Front half of a toy warrior's head. Datum: the robot's middle plane, the upright plane where the two head halves meet, and the torso's neck rim as height 0.
- Torso: a wall 1.5 mm thick under the rim, with an opening 14.3 mm wide that reaches 6.15 mm ahead of the meeting plane. The torso closes round the neck. The head must not turn.
- Back half: its rim is 44 mm wide, from height 0.5 to 54, with round ears of 19.6 mm at height 27. Its screw pillar stands on the middle plane at height 45.5 and reaches 2 mm past the meeting plane, with a 1 mm collar beyond.
- Visor: 37 x 24 mm, centred near height 26, fitted from inside.
- A 3 mm lamp points up at height 10, 6 mm ahead of the meeting plane. Four thin leads come up the neck.
- A cannon beside the head leaves 28 mm from the middle plane.
- Indoor play, with drops.
- 100,000 a year.

The head has to lock in the torso, show a visor and hide a lamp. ABS, injection moulded, takes drops and gives the armour its detail in one shot. The half draws straight forward from the meeting plane, with 1.5 mm walls.

The neck is a hollow rectangle 14 mm wide and 6 mm deep, so it can't turn in its opening. A flange 2.5 mm wider lies under the torso's wall with 0.15 mm of play, and needs no fastener once the torso is closed.

The visor's opening has a rim raised 0.7 mm and widens slightly toward the front, so that it draws. A rib 1.4 mm thick holds the lamp in a 3.1 mm seat that is open to the rear, and the lamp is laid in and glued.

A boss with a 1.9 mm pilot stops 2 mm short of the meeting plane, where the other half's pillar meets it. The ears reach 26.3 mm from the middle and clear the cannon. Jaw, chin and crest are raised on the outside.

CAD program (build123d, mm):

```python
"""Helmet front. X runs across from the middle plane, Z forward from the meeting plane.

Y is the height, with the torso's neck rim at Y = 196: take 196 off for heights above the rim."""

import math
from bisect import bisect
from functools import cache
from itertools import accumulate
from build123d import *

WALL = 1.5
RIB = 1.4
DRAFT, RIB_DRAFT = 1.0, 0.6
SCREW = 2.3
PILOT = 1.9
BOSS = 4.8
LED_SEAT = 3.1
NECK_SEAT = 196
HELMET = ((196.5, 20.8, 23.5, 21, 2.3), (213, 22, 23.5, 22.5, 2.3), (222, 22.3, 23.5, 23, 2.3), (250, 22, 23, 23, 2.2))
HELMET_ENDS = ((11, "dome"), (21, "dome"))
VISOR = [(4.2, 213, 2), (7.5, 210.8, 3), (12.5, 210, 4), (17.5, 214.5, 7), (19, 223, 18), (17.3, 231, 5), (9.5, 234.5, 24)]
CHIN = [(7, 201, 2), (10.2, 204.3, 2), (6.3, 209.5), (3.6, 211.3)]
JAW, JAW_DEPTH = [(7.9, 196.7, 3), (13, 202.5, 3), (11, 207.3, 3)], 22
CHIN_VENT = [(3.7, 204.6), (3, 208.2)]
CREST = (8.8, 239.3, 247.5)
EAR, EAR_AT, EAR_OUT = 9.8, 223, 26.3
NECK, NECK_FLANGE = (7, 6), 2.5
HELMET_SCREW = 241.5
HEAD_LAMP = (206, 6)  # height, depth


def cut(*tools):
    add(list(tools), mode=Mode.SUBTRACT)


def keep(shape):
    add(shape, mode=Mode.INTERSECT)


def rect(x0, x1, y0, y1, radius=0):
    return [(x0, y0, radius), (x1, y0, radius), (x1, y1, radius), (x0, y1, radius)]


def flipped(corners):
    return [(-p[0], *p[1:]) for p in corners]


def both(corners):
    """One side's corners or places, and those of the other side."""
    return [*corners, *flipped([p for p in reversed(corners) if p[0]])]


def outline(corners, grow=0.0):
    """The face inside the corners, with its edge moved outward by grow."""
    spots = [Vector(p[0], p[1]) for p in corners]
    way = math.copysign(1, sum(a.cross(b).Z for a, b in zip(spots, spots[1:] + spots[:1])))
    turns, edges = [], []
    for k, p in enumerate(corners):
        a, b = (spots[k] - spots[k - 1]).normalized(), (spots[(k + 1) % len(spots)] - spots[k]).normalized()
        bend = math.atan2(a.cross(b).Z, a.dot(b))
        corner = spots[k] + Vector(a.Y + b.Y, -a.X - b.X) * (way * grow / (1 + math.cos(bend)))
        radius = max(p[2] + grow * math.copysign(1, bend * way), 0.9 if grow else 0) if len(p) > 2 and p[2] else 0
        reach = radius * math.tan(abs(bend) / 2)
        turns.append((corner - a * reach, a, corner + b * reach))
    for (start, heading, end), (following, _, _) in zip(turns, turns[1:] + turns[:1]):
        if (end - start).length > 1e-6:
            edges.append(Edge.make_tangent_arc(start, heading, end))
        if (following - end).length > 1e-6:
            edges.append(Edge.make_line(end, following))
    return Face(Wire(edges))


def prism(corners, z0, z1, draft=DRAFT, grow=0.0):
    """An extrusion from z0 to z1 that narrows toward z1 by the draft."""
    solid = Solid.extrude(outline(corners, grow).moved(Pos(0, 0, z0)), (0, 0, z1 - z0))
    sides = [f for f in solid.faces() if abs(f.normal_at().Z) < 0.5]
    return solid.draft(sides, Plane((0, 0, z0), z_dir=(0, 0, z1 - z0)), draft) if draft else solid


def block(x0, x1, y0, y1, z0, z1):
    return Solid.make_box(abs(x1 - x0), abs(y1 - y0), abs(z1 - z0), Plane((min(x0, x1), min(y0, y1), min(z0, z1))))


def rib(x0, x1, y0, y1, tip=0.0, root=38):
    """A rib of that size at its tip, which thickens toward its root."""
    return prism(rect(x0, x1, y0, y1), tip, root, -RIB_DRAFT)


def post(x, y, d, z0, z1, draft=0.0):
    """A round post or hole of diameter d at z0, which narrows toward z1 by the draft."""
    foot, high = Plane((x, y, z0), x_dir=(1, 0, 0), z_dir=(0, 0, z1 - z0)), abs(z1 - z0)
    return Solid.make_cone(d / 2, d / 2 - high * math.tan(math.radians(draft)), high, foot) if draft else Solid.make_cylinder(d / 2, high, foot)


def turned(corners, grow=0.0):
    """Corners (x, radius) revolved about X; an outline that starts and ends on the axis stays on it when it grows."""
    if grow:
        whole = [*corners[1:-1], *((p[0], -p[1], *p[2:]) for p in reversed(corners[1:-1]))]
        whole[len(whole) // 2:len(whole) // 2] = [corners[-1]]
        face = outline([*whole, corners[0]], grow).split(Plane.XZ, Keep.BOTTOM)
    else:
        face = outline(corners)
    return Solid.revolve(face, 360, Axis.X).rotate(Axis.X, -90)


def upright(corners):
    """Corners (z, radius) revolved about Z."""
    return turned(corners).rotate(Axis.Y, -90)


def pillow(corners, z0, z1, radius, draft=2.0, grow=0.0):
    """A drafted extrusion with its far edge rounded."""
    solid = prism(corners, z0, z1, draft, grow)
    return solid.fillet(radius, solid.faces().sort_by(Axis.Z)[-1 if z1 > z0 else 0].edges())


def under(z=0.0):
    return block(-300, 300, -300, 400, z - 200, z)


def within(room, *features):
    """What lies of ribs and bosses inside a shell's room."""
    with BuildPart() as inside:
        add(list(features))
        keep(room)
    return inside.part


def boss(x, y, tip=0.0):
    return post(x, y, BOSS, tip, 40, -RIB_DRAFT)


def pilot(x, y, tip, depth, screw=SCREW, hole=PILOT):
    """A boss's hole, with a lead-in for the screw."""
    return upright([(tip - 1, 0), (tip - 1, screw / 2), (tip, screw / 2), (tip + 0.4, hole / 2), (tip + depth, hole / 2 - depth * math.tan(math.radians(RIB_DRAFT))), (tip + depth, 0)]).moved(Pos(x, y))


def arch(x, y0, y1, mid, high, power, slope):
    """Half a section across X: y0 to y1 wide at height mid. power: 2 an ellipse, 4 nearly square; slope: the draft at its feet."""
    y, half = (y0 + y1) / 2, (y1 - y0) / 2
    lean = min(slope * abs(high), 0.6 * half)
    turns = [k * math.pi / 400 for k in range(401)]
    rise = [math.sin(t) ** (2 / power) if 0 < k < 400 else 0 for k, t in enumerate(turns)]
    fine = [(y + (half - lean * r) * math.copysign(abs(math.cos(t)) ** (2 / power), math.cos(t)), mid + high * r) for t, r in zip(turns, rise)]
    run = [0, *accumulate(math.dist(a, b) for a, b in zip(fine, fine[1:]))]
    spots = [(bisect(run, s := run[-1] * k / 12) - 1, s) for k in range(1, 12)]
    points = [fine[0], *([a + (b - a) * (s - run[i]) / (run[i + 1] - run[i]) for a, b in zip(fine[i], fine[i + 1])] for i, s in spots), fine[-1]]
    ways = [Vector(0, -lean, way * high).normalized() * (run[-1] / 12) for way in (1, -1)]
    return Edge.make_spline([Vector(x, *p) for p in points], ways, parameters=list(range(13)), scale=False)


def domed(row, depth):
    """Rows that close an end in a dome."""
    x, y0, y1, z0, z1, *powers, mid = row
    y = (y0 + y1) / 2
    return [(x + depth * (1 - math.sqrt(1 - f * f)), y + (y0 - y) * f, y + (y1 - y) * f, mid + (z0 - mid) * f, mid + (z1 - mid) * f, *powers, mid)
            for f in (0.12, 0.2, 0.3, 0.4, 0.5, 0.6, 0.7, 0.8, 0.87, 0.93, 0.97, 0.99, 1)]


def even(rows, count=24):
    """Rows at even steps, on curves that pass through the given ones and never overshoot them."""
    steps = [math.hypot(b[0] - a[0], max(abs(v - u) for u, v in zip(a[1:5], b[1:5]))) for a, b in zip(rows, rows[1:])]
    rates = [[(v - u) / h for u, v in zip(a, b)] for a, b, h in zip(rows, rows[1:], steps)]
    slopes = [rates[0], *([2 * p * q / (p + q) if p * q > 0 else 0 for p, q in zip(a, b)] for a, b in zip(rates, rates[1:])), rates[-1]]
    out = []
    for i in range(count):
        s, k = i * sum(steps) / (count - 1), 0
        while k < len(steps) - 1 and s > steps[k]:
            s, k = s - steps[k], k + 1
        t, h = s / steps[k], steps[k]
        out.append([(1 + 2 * t) * (1 - t) ** 2 * a + t * (1 - t) ** 2 * h * p + t * t * (3 - 2 * t) * b + t * t * (t - 1) * h * q
                    for a, b, p, q in zip(rows[k], rows[k + 1], slopes[k], slopes[k + 1])])
    return out


def slopes_of(rows, k):
    a, b = rows[max(k - 1, 0)], rows[min(k + 1, len(rows) - 1)]
    return [(b[i] - a[i]) / (b[0] - a[0]) for i in range(1, 5)]


def laid(rows, wall, start, end):
    """Rows (x, y0, y1, z0, z1, power above, power below, mid) moved in by wall, with their ends closed."""
    rows = [(r[0], *(v + wall * math.hypot(1, s) * way for v, s, way in zip(r[1:5], slopes_of(rows, k), (1, -1, 1, -1))), *r[5:]) for k, r in enumerate(rows)]
    for way, how in ((1, start), (-1, end)):
        first, *rest = rows[::way]
        rows = ((domed((first[0] + way * wall, *first[1:]), way * (how[0] - wall)) if how else [first]) + rest)[::way]
    return even(rows)


@cache
def half_body(rows, wall=0.0, start=None, end=None):
    """Half a sculpted body through rows (y, x0, x1, depth, power), wall under its skin. It reaches 1 past the parting."""
    rows = laid([(y, -x1, -x0, -depth, depth, power, power, 0) for y, x0, x1, depth, power in rows], wall, start, end)
    sections = []
    for k, (x, y0, y1, _, z1, power, _, _) in enumerate(rows):
        steep = min(math.hypot(1, max(map(abs, slopes_of(rows, k)[:2]))), 4)
        edges = [arch(x, y0, y1, -1, z1 + 1, power, math.tan(math.radians(1.5)) * steep), Edge.make_line((x, y0, -1), (x, y1, -1))]
        sections.append(Wire(edges).rotate(Axis.Z, 90))
    return Solid.make_loft(sections)


def panel(skin, corners, z0=-0.5, draft=DRAFT, true=None):
    """What lies of a body behind an outline: a raised plate, when the body is a little larger than the shell. The outline holds at z0, or at true."""
    return skin & prism(corners, z0, true + 4 if true else 42, draft, (true - z0) * math.tan(math.radians(draft)) if true else 0)


def recess(skin, corners, z0, z1=42, draft=DRAFT):
    """What to cut away for a sunken field, whose floor is that body."""
    return prism(corners, z0, z1, -draft) - skin


def helmet_skin(side, wall=0.0):
    return half_body(tuple((z, -w, w, front if side > 0 else back, n) for z, w, front, back, n in HELMET), wall, *HELMET_ENDS)


def neck_way():
    return prism(rect(-NECK[0], NECK[0], NECK_SEAT - 8, NECK_SEAT + 7), -1, NECK[1] - 1.6, grow=-1.6)


def ears(wall):
    ear = turned([(18, 0), (18, EAR + 0.6 - wall), (EAR_OUT - 0.8 - wall, EAR - 0.4 - wall, max(2.4 - wall, 0.5)), (EAR_OUT - wall, 0)]).moved(Pos(0, EAR_AT))
    return [ear, ear.mirror(Plane.YZ)]


@cache
def helmet_room(side, wall):
    jaw = [prism(both(JAW), -0.7, JAW_DEPTH - wall, 3, 0.3 - wall)] if side > 0 else []
    return helmet_skin(side, wall).fuse(*ears(wall), *jaw, neck_way(), under(-0.01 if wall < WALL else -0.3))


def helmet_shell(side):
    with BuildPart() as shell:
        add([helmet_skin(side), *ears(0)])
        add(prism(rect(-NECK[0], NECK[0], NECK_SEAT - 3, NECK_SEAT + 4), -0.5, NECK[1]))
        add(prism(rect(-NECK[0] - NECK_FLANGE, NECK[0] + NECK_FLANGE, NECK_SEAT - 3.7, NECK_SEAT - WALL - 0.15), -0.5, NECK[1] + NECK_FLANGE))
    return shell.part


half, low, high = CREST
z, depth = HEAD_LAMP
with BuildPart() as front:
    add(helmet_shell(1))
    add(helmet_skin(1, -0.7) & prism(both(VISOR), 3, 30, grow=1.9))
    add(pillow(both(JAW), -0.5, JAW_DEPTH, 1.2, 3, 0.3))
    add(panel(helmet_skin(1, -1.6), both(CHIN), 18, 10, 24))
    add(panel(helmet_skin(1, -1.1), rect(-half, half, low, high, 3.8), 3))
    cut(recess(helmet_skin(1, -0.7), both(CHIN_VENT), 22.5, 28, 20))
    cut(*(recess(helmet_skin(1, -0.2), rect(0.6 * way, (half - 1.7) * way, low + 1.7, high - 2, 1.9), 8) for way in (1, -1)))
    cut(helmet_room(1, WALL), under())
    lamp_rib = rib(-3.5, 3.5, z + 1, z + 1 + RIB, depth - 1.2)
    add(within(helmet_room(1, WALL / 2), boss(0, HELMET_SCREW, 2), lamp_rib))
    cut(pilot(0, HELMET_SCREW, 2, 13), prism(both(VISOR), 4, 30, -0.6))
    cut(Solid.make_cylinder(LED_SEAT / 2, 5, Plane((0, z - 1, depth), z_dir=(0, 1, 0))), block(-LED_SEAT / 2, LED_SEAT / 2, z - 1, z + 4, 0, depth))

result = front.part
```
